A forklift's mast tilts on two pins, one each side. Each pin turns in a flanged bush, and the bush needs a housing that bolts on top of the frame's side plate, so that the mast can be lifted out.

- Side plate: 25 thick. Its seat is a notch 126.5 long with shoulders 8 high. Two M12 threads point up from it, 45 either side of the middle, in mid-thickness.
- Pin axis: 45 above the seat, over its middle.
- Bush: 48.05 outside, 34 long under a 58 mm flange. The flange lies on the housing's inner face, which is level with the side plate's inner face. A grease hole in the bush sits 12.5 from that face and must be fed from above.

Load per pin: 8.3 kN down and 8.2 kN forward. The motion is slow, through 8°. 300 a year.

The load presses the housing down and forward, never up, so a solid block with through bolts is enough; a split cap would only add parts. It is sawn from S355 flat bar, 126 × 90 × 35, then bored and drilled.

- 126 long: it drops into the notch, whose shoulder takes the forward push instead of the bolts.
- 35 wide: it houses the full bush and overhangs the side plate by 10, outward.
- 90 high: the bore sits midway, with 21 of metal above and below.

Forward load tips it with 8.2 × 45 = 369 N·m, while the downward load holds it with 8.3 × 63 = 523, so the bolts are barely pulled.

The bolt holes, 13.5, leave 14 to the bore. The bore is 48 with a lead-in on the inner face, where the bush enters. An M6 hole from the top meets the bush's grease hole.

The part in build123d (millimetres):

```python
"""Trunnion block. The origin is on the pin's axis at the outer face; y (FRONT) points up, away from the seat, and z toward the inner face."""

import math
from build123d import *

SIDES = (-1, 1)
FRONT = (0, 1, 0)
CLEAR = {3: 3.4, 4: 4.5, 5: 5.5, 6: 6.6, 8: 9, 10: 11, 12: 13.5, 16: 17.5, 22: 22.5}
REACH_SIDE_T = 25
BUSH_D = 48
TRUNNION_BLOCK = (126, 90, 35)
BLOCK_BOLTS = 45
BLOCK_MID = TRUNNION_BLOCK[2] - REACH_SIDE_T / 2


def path(corners, close=False):
    """Lines through corners (u, v), rounded where a corner is (u, v, radius)."""
    points, ends = [Vector(*c[:2]) for c in corners], []
    for k, (p, c) in enumerate(zip(points, corners)):
        if len(c) < 3:
            ends.append((p, None, p))
            continue
        a, b = (points[k - 1] - p).normalized(), (points[(k + 1) % len(points)] - p).normalized()
        half = math.radians(a.get_angle(b)) / 2
        ends.append((p + a * c[2] / math.tan(half), p + (a + b).normalized() * c[2] * (1 / math.sin(half) - 1), p + b * c[2] / math.tan(half)))
    edges = []
    for k, (start, middle, end) in enumerate(ends):
        if middle is not None:
            edges.append(Edge.make_three_point_arc(start, middle, end))
        if (close or k < len(ends) - 1) and (ends[(k + 1) % len(ends)][0] - end).length > 1e-6:
            edges.append(Edge.make_line(end, ends[(k + 1) % len(ends)][0]))
    return Wire(edges)


def seat(origin, out, x_dir=None):
    """A place on a face, with z pointing out of it."""
    return Location(Plane(origin=origin, x_dir=x_dir, z_dir=out))


def drum(d, z0, z1, places=((0, 0, 0),), mode=Mode.ADD):
    with Locations(*places), Locations((0, 0, z0)):
        Cylinder(d / 2, z1 - z0, align=(Align.CENTER, Align.CENTER, Align.MIN), mode=mode)


def bore(d, z0, z1, places=((0, 0, 0),)):
    drum(d, z0, z1, places, Mode.SUBTRACT)


def turned(*profile, places=((0, 0, 0),), mode=Mode.ADD):
    """Revolves corners (r, z) about the z axis of each place."""
    with Locations(*places):
        add(Solid.revolve(Plane.XZ * Face(path(profile, close=True)), 360, Axis.Z), mode=mode)


def lead_in_bore(d, length, at, lead=1):
    """A through bore from z = 0 with a chamfer at its upper mouth."""
    turned((0, 0), (d / 2, 0), (d / 2, length - lead), (d / 2 + lead, length), (0, length), places=[at], mode=Mode.SUBTRACT)


NIPPLE_SEAT = seat((0, TRUNNION_BLOCK[1] / 2, BLOCK_MID), FRONT)

with BuildPart() as p:
    with BuildSketch():
        Rectangle(*TRUNNION_BLOCK[:2])
    extrude(amount=TRUNNION_BLOCK[2])
    lead_in_bore(BUSH_D, TRUNNION_BLOCK[2], (0, 0))
    bore(CLEAR[12], -50, 50, [seat((s * BLOCK_BOLTS, 0, BLOCK_MID), FRONT) for s in SIDES])
    bore(6, -TRUNNION_BLOCK[1] / 2, 0, [NIPPLE_SEAT])

result = p.part
```
